The captive nut of an N plug, turned by hand or with a 19 mm spanner. Positions are distances behind the plug's reference plane.

- Its front edge must lie 0.41 to 1.52 mm ahead of the plane, with a mouth of 16 mm or more. The thread is 5/8-24 UNEF-2B, at least 4.5 mm long.
- It turns on a head 16.0 mm across, from 11.2 to 14.2 mm. A flange follows at 15.2 mm and must not be touched.
- A gasket, 14.2 mm across, lies between 8.8 and 10.3 mm.
- A split ring, 17 mm outside, 0.9 mm wide and 0.6 mm thick, sits in the head's groove from 11.6 to 12.4 mm. It can hang 0.55 mm off centre. The nut is pushed on from the front, must close the ring to pass it, and is then held by it against 445 N.
- It must stay within a 26 mm circle. 10,000 a year, outdoors.

Threads, grooves and grip all lie on one axis, so the nut is turned from brass C360, its hexagon milled, and the whole nickel plated.

It is 15.5 mm long: 1.0 mm ahead of the plane at the front, 0.7 mm clear of the flange at the rear. Inside come a 16.1 mm mouth, 4.6 mm of thread, and a 16.1 mm bore that relieves the thread and runs on the head.

The rear opens in a cone to 18.2 mm. A ring hanging off centre reaches 18.1 mm, so the cone still catches it and closes it. The ring then springs into a groove of 17.1 mm, 0.8 mm wide.

The 19 mm hexagon sits at the rear. An 18.6 mm waist in front of it lets the milling cutter run out before the 21 mm band, whose diamond knurl gives the fingers grip. The front collar carries a row of small sunk rings.

The model, in build123d:

```python
"""Coupling nut. z runs forward from its rear face, which lies 14.5 mm behind the plug's reference plane.

LENGTH, NUT_AT and RING_AT count forward from the product's other end, 48 mm behind that plane.
"""

import math
from build123d import *

THREAD_D = 15.875
LENGTH = 49
MOUTH_D, MOUTH_L, NUT_THREAD_L = 16.1, 4.1, 4.6
EDGE = 0.3
NUT_L, NUT_D, HEX_AF = 15.5, 21, 19
NUT_AT = LENGTH - NUT_L
HEX_L, HEX_CHAMFER = 7.9, 1.0
BAND_FROM, BAND_TO, BAND_CHAMFER = 8.7, 12.1, 0.4
WAIST_D, COLLAR_D = 18.6, 18.9
KNURL_TEETH, KNURL_ROWS, KNURL_CELL, KNURL_DEPTH = 56, 4, 1.0, 0.3
BEADS, BEAD_Z, BEAD_D, BEAD_RING_D, BEAD_DEPTH = 50, 13.6, 0.5, 0.9, 0.1
RING_AT = 35.7
RING_D = 17
RING_T = 0.6
RING_PLAY = 0.1
FUNNEL_D, FUNNEL_L = 18.2, 1.9  # the nut's cone catches the ring even off centre, and closes it
RING_GROOVE_W = RING_T + 2 * RING_PLAY
HEX_CORNERS = HEX_AF / math.cos(math.radians(30))
NUT_HEX = [(WAIST_D, 0), (NUT_D, HEX_CHAMFER), (NUT_D, HEX_L - HEX_CHAMFER), (WAIST_D, HEX_L)]
NUT_BAND = [(WAIST_D, BAND_FROM), (NUT_D, BAND_FROM + BAND_CHAMFER), (NUT_D, BAND_TO - BAND_CHAMFER), (COLLAR_D, BAND_TO)]
NUT_COLLAR = [(COLLAR_D, NUT_L - EDGE), (COLLAR_D - 2 * EDGE, NUT_L)]
NUT_THREAD_TO = NUT_L - MOUTH_L
NUT_THREAD_FROM = NUT_THREAD_TO - NUT_THREAD_L
NUT_MOUTH = [(MOUTH_D + 2 * EDGE, NUT_L), (MOUTH_D, NUT_L - EDGE), (MOUTH_D, NUT_THREAD_TO)]
NUT_REAR_BORE = [(FUNNEL_D, 0), (MOUTH_D, FUNNEL_L), (MOUTH_D, NUT_THREAD_FROM)]


def turned(outline):
    """The solid of revolution of a closed (diameter, z) outline."""
    with BuildPart() as part:
        with BuildSketch(Plane.XZ):
            with BuildLine():
                Polyline([(d / 2, z) for d, z in outline], close=True)
            make_face()
        revolve(axis=Axis.Z)
    return part.part


def annulus(bore, outside, z, length):
    return turned([(bore, z), (outside, z), (outside, z + length), (bore, z + length)])


def knurl_pit():
    with BuildPart() as pit:
        with BuildSketch(Plane.YZ):
            RegularPolygon(KNURL_CELL / 2, 4)
        with BuildSketch(Plane.YZ.offset(-KNURL_DEPTH)):
            RegularPolygon(KNURL_CELL / 10, 4)
        loft(ruled=True)
    return pit.part


pit = knurl_pit()
ring = Rot(0, 90, 0) * annulus(BEAD_D, BEAD_RING_D, -BEAD_DEPTH, 2 * BEAD_DEPTH)
with BuildPart() as nut:
    bore = NUT_MOUTH + [(THREAD_D, NUT_THREAD_TO), (THREAD_D, NUT_THREAD_FROM)] + NUT_REAR_BORE[::-1]
    add(turned(NUT_HEX + NUT_BAND + NUT_COLLAR + bore))
    add(annulus(MOUTH_D, RING_D + RING_PLAY, RING_AT - NUT_AT - RING_PLAY, RING_GROOVE_W), mode=Mode.SUBTRACT)
    # Spanner flats
    with BuildSketch():
        Circle(NUT_D)
        RegularPolygon(HEX_CORNERS / 2, 6, mode=Mode.SUBTRACT)
    extrude(amount=HEX_L, mode=Mode.SUBTRACT)
    # Sunk diamond knurl
    for row in range(KNURL_ROWS):
        with Locations((0, 0, (BAND_FROM + BAND_TO) / 2 + (row - (KNURL_ROWS - 1) / 2) * KNURL_CELL / 2)):
            with PolarLocations(NUT_D / 2, KNURL_TEETH, start_angle=(row + 0.5) * 180 / KNURL_TEETH):
                add(pit, mode=Mode.SUBTRACT)
    # Row of small rings rolled into the collar
    with Locations((0, 0, BEAD_Z)):
        with PolarLocations(COLLAR_D / 2, BEADS, start_angle=180 / BEADS):
            add(ring, mode=Mode.SUBTRACT)

result = nut.part
```
